In a small two-cylinder diaphragm pump, this wheel evens out the torque and balances two eccentrics whose throws lie 45° to either side of the shaft key. It sits on a 14 mm shaft with a 5 mm key whose top is 9 mm from the axis. Its rear face bears on an eccentric; from that face the shaft ends 11 mm forward, and a 20 mm washer with an M5 screw must clamp the wheel, not the shaft end. It runs at 1,400 rpm in a dry housing with 80 mm of free diameter, and should give 550 to 700 g·mm of unbalance directed away from the key. Yearly need: 3,000.

A plain steel disc, turned from bar, gives the most inertia in a short length. At 72 mm across it keeps 4 mm from the housing all round. It is 12 mm thick, so its front face stands 1 mm proud of the shaft end and the washer clamps the wheel.

The unbalance comes from removing metal on the key side. Three 12 mm holes on a 24 mm radius, at −45°, 0 and 45° to the key, each take out 10.65 g. Together they give 10.65 × 24 × 2.414 = 617 g·mm. The holes leave 6 mm to the rim and to each other, and they clear the washer.

The keyway reaches 9.3 mm from the axis, 0.3 mm above the key, so the bore alone centres the wheel. Free-cutting steel suits the turning, drilling and broaching, and the stresses are low.

CAD program (FreeCAD, mm):

```python
"""Flywheel."""

import FreeCAD as App
import Part
from FreeCAD import Vector

SHAFT_D = 14
BORE_CHAMFER = 0.4
KEY_W = 5
KEYWAY_TOP = 9.3
FLYWHEEL_D = 72
FLYWHEEL_T = 12
BALANCE_D, BALANCE_R, BALANCE_ANGLES = 12, 24, (-45, 0, 45)  # holes on the side of the throws


def turned(*points):
    """Revolves an outline of (radius, z) about z."""
    outline = [Vector(x, 0, z) for x, z in points]
    face = Part.Face(Part.makePolygon(outline + outline[:1]))
    return face.revolve(Vector(0, 0, 0), Vector(0, 0, 1), 360)


def keyed_bore(length):
    r, c = SHAFT_D / 2, BORE_CHAMFER
    bore = turned((0, 0), (r + c, 0), (r, c), (r, length - c), (r + c, length), (0, length))
    keyway = Part.makeBox(KEYWAY_TOP, KEY_W, length, Vector(0, -KEY_W / 2, 0))
    return bore.fuse(keyway).removeSplitter()


wheel = Part.makeCylinder(FLYWHEEL_D / 2, FLYWHEEL_T)
wheel = wheel.makeChamfer(0.5, [e for e in wheel.Edges if isinstance(e.Curve, Part.Circle)])
wheel = wheel.cut(keyed_bore(FLYWHEEL_T))
for a in BALANCE_ANGLES:
    hole = Part.makeCylinder(BALANCE_D / 2, FLYWHEEL_T, Vector(BALANCE_R, 0, 0))
    hole.rotate(Vector(0, 0, 0), Vector(0, 0, 1), a)
    wheel = wheel.cut(hole)

result = wheel.removeSplitter()
Part.show(result)
```
